Lift-off side for a server cabinet, two each, 6,000 a year. One person takes it off without tools after unlocking it.

Datum: mid-length of the bay, the bottom frame's top face, the cabinet's outer face. The bay is 744 mm long and 561 high.
- Bottom frame: two slots, 71.5 x 3.4 mm, at ±276 mm and 15 mm in.
- Lock: 19 mm body, 16 over flats, at mid-length, 523 mm up. Its cam turns upward into a 70 x 4.5 mm slot in the top frame, 27 mm in.
- Latches at ±340 mm, 305 mm up: a finger cup 24 mm square that slides 5 mm, with a 6.4 mm boss 16 mm toward the post. The bolt, 14 x 6.5 mm, leaves through the panel's end, centred 10.75 mm in. Its spring, 5.5 mm across, needs a fixed seat 24.5 mm from the cup's centre, away from the post.
- One M4 press-in earth stud in an end edge.

Someone may pry at the top edge. We have no press for panel-sized tools.

To come off by hand, the panel stands on its foot and tilts out at the top. It is one sheet of 1 mm DC01, 738 x 557 mm, turret punched, folded and powder coated.

Lips stiffen it all round: 19 mm deep at the ends, 13 mm at top and bottom. Two tabs, 70 mm wide, reach 16 mm below the bottom edge into the frame's slots. Their corners taper 4 mm over 10 mm, so they find the slots.

At mid-length the top lip is 42 mm deep over 110 mm, with its own slot for the cam. The cam then passes panel and frame only 4 mm apart. Prying shears it, where a cam held only at the lock would bend.

Each latch window is 36.2 x 25 mm. Its ends stop the cup and the boss, which sets the 5 mm travel without another piece. A 6 mm tongue, lanced from the sheet and turned in, is the spring's seat. The end lips have 16 x 7.5 mm holes for the bolts.

CAD program (CadQuery, mm):

```python
"""Side panel: x runs along the bay, y up, z inward from the outer face.

The origin is at the panel's mid-height, 278.5 mm above the bottom frame's top face.
"""

import cadquery as cq


def channel(width, depth):
    """A section lists the corners of a sheet's outer face as (y, z) or (y, z, radius), with the sheet on its left."""
    return [(-width / 2, depth), (-width / 2, 0), (width / 2, 0), (width / 2, depth)]


DEPTH = 900
HEIGHT = 734
CASTOR_H, BAND = 71, 51  # heights of the castors, and of the top and bottom frame
SILL, LINTEL = CASTOR_H + BAND, HEIGHT - BAND
OPENING = LINTEL - SILL
T = 1.5
COVER_T = 1
STUD_D = 4
PLAY = 0.3
CORNER = 78
SIDE_L = DEPTH - 2 * CORNER
RIB_Y = (248, 304)
POST_SET = 25.5
PANEL_D = 19
DOOR_Y = DEPTH / 2 - 1
PANEL_LOCK_Z = 645
LOCK_D = 19
LOCK_FLATS = 16
CAM_T = 2
CAM_AT = POST_SET + T - (DEPTH / 2 - DOOR_Y)  # from the panel's outer face to the lock's cam
CAM_SLOT = (70, 4.5)
CAM_SLOT_Y = CAM_AT + CAM_T / 2
PANEL_L, PANEL_H = SIDE_L - 6, OPENING - 4
PANEL_Z = SILL + PANEL_H / 2
PANEL_LIP = 14
PANEL_EARTH = (PANEL_L / 2, 100, PANEL_D / 2)
KEEPER_W, KEEPER_D = 110, 42  # the top lip reaches round the lock's cam, which is then only sheared
TAB_W = 70
TAB_L = 16
TAB_TAPER = (4, 10)
TAB_X = sum(RIB_Y) / 2
TAB = [(-PANEL_H / 2 - TAB_L, PANEL_LIP), (-PANEL_H / 2, PANEL_LIP, COVER_T), (-PANEL_H / 2, PANEL_LIP / 2)]
KEEPER = [(PANEL_H / 2, PANEL_LIP / 2), (PANEL_H / 2, KEEPER_D)]
LATCH_Y, LATCH_Z, LATCH_TRAVEL = 340, 427, 5
CUP = 24
CUP_D = 7.5
GRIP_SCREW = 16
GRIP_BOSS = 6.4
SLIDE = 0.5
BOLT_W = 14
BOLT_NOSE = 6.5
BOLT_Z = CUP_D + BOLT_NOSE / 2
BOLT_HOLE = (BOLT_W + 2, BOLT_NOSE + 2 * SLIDE)
LATCH_WINDOW = (-CUP / 2 - LATCH_TRAVEL, GRIP_SCREW + GRIP_BOSS / 2)  # its ends stop the grip
LANCE = 6
LANCE_AT = -25


def folded(section, t, length, plane="YZ"):
    """Sheet of thickness t folded square to a section; the inside radius is t unless the section says otherwise."""
    corners = [cq.Vector(p[0], p[1], 0) for p in section]
    along = [(b - a).normalized() for a, b in zip(corners, corners[1:])]
    left = [cq.Vector(-d.y, d.x, 0) for d in along]
    face_bends, back_bends = [], []
    for i in range(1, len(section) - 1):
        radius = section[i][2] if len(section[i]) > 2 else 2 * t
        start = corners[i] - along[i - 1] * radius
        end = corners[i] + along[i] * radius
        face_bends.append((start, end))
        back_bends.insert(0, (end + left[i] * t, start + left[i - 1] * t))

    first, last = corners[0], corners[-1]
    back_first, back_last = first + left[0] * t, last + left[-1] * t
    sheet = cq.Workplane(plane).workplane(offset=-length / 2).moveTo(first.x, first.y)
    for start, end in face_bends:
        sheet = sheet.lineTo(start.x, start.y).tangentArcPoint((end.x, end.y), relative=False)
    sheet = sheet.lineTo(last.x, last.y).lineTo(back_last.x, back_last.y)
    for start, end in back_bends:
        sheet = sheet.lineTo(start.x, start.y).tangentArcPoint((end.x, end.y), relative=False)
    return sheet.lineTo(back_first.x, back_first.y).close().extrude(length)


tab = folded(TAB, COVER_T, TAB_W)
for s in -1, 1:
    x, y = s * TAB_W / 2, TAB[0][0]
    tab = tab.cut(
        cq.Workplane("XY")
        .polyline([(x, y), (x - s * TAB_TAPER[0], y), (x, y + TAB_TAPER[1])])
        .close()
        .extrude(2 * PANEL_LIP)
    )

panel = (
    folded(channel(PANEL_H, PANEL_LIP - COVER_T), COVER_T, PANEL_L - 4 * COVER_T)
    .union(folded(channel(PANEL_L, PANEL_D), COVER_T, PANEL_H - 4 * COVER_T, "XZ"))
    .union(tab.translate((-TAB_X, 0, 0)))
    .union(tab.translate((TAB_X, 0, 0)))
    .union(folded(KEEPER, COVER_T, KEEPER_W))
)
panel = panel.cut(
    cq.Workplane("XY", origin=(0, PANEL_H / 2, CAM_SLOT_Y)).box(CAM_SLOT[0], 2 * COVER_T, CAM_SLOT[1])
)

lock_section = cq.Sketch().circle((LOCK_D + PLAY) / 2).rect(LOCK_FLATS + PLAY, 2 * LOCK_D, mode="i")
panel = panel.cut(
    cq.Workplane("XY", origin=(0, PANEL_LOCK_Z - PANEL_Z, 0)).placeSketch(lock_section).extrude(COVER_T)
)
panel = panel.cut(cq.Workplane("YZ", origin=PANEL_EARTH).circle(STUD_D / 2).extrude(-COVER_T))

for s in 1, -1:
    latch = cq.Plane(origin=(s * LATCH_Y, LATCH_Z - PANEL_Z, 0), xDir=(s, 0, 0), normal=(0, 0, 1))
    window = (
        cq.Workplane(latch)
        .pushPoints([(sum(LATCH_WINDOW) / 2, 0)])
        .box(LATCH_WINDOW[1] - LATCH_WINDOW[0], CUP + 2 * SLIDE, COVER_T, centered=(True, True, False))
    )
    lance_hole = (
        cq.Workplane(latch)
        .pushPoints([(LANCE_AT + LANCE / 2, 0)])
        .box(LANCE, LANCE, COVER_T, centered=(True, True, False))
    )
    lance = (
        cq.Workplane(latch)
        .pushPoints([(LANCE_AT, 0)])
        .box(COVER_T, LANCE, LANCE + COVER_T / 2, centered=(True, True, False))
    )
    bolt_hole = (
        cq.Workplane(latch)
        .pushPoints([(PANEL_L / 2 - LATCH_Y, 0, BOLT_Z)])
        .box(4 * COVER_T, *BOLT_HOLE)
    )
    panel = panel.cut(window).cut(lance_hole).union(lance).cut(bolt_hole)

result = panel
```
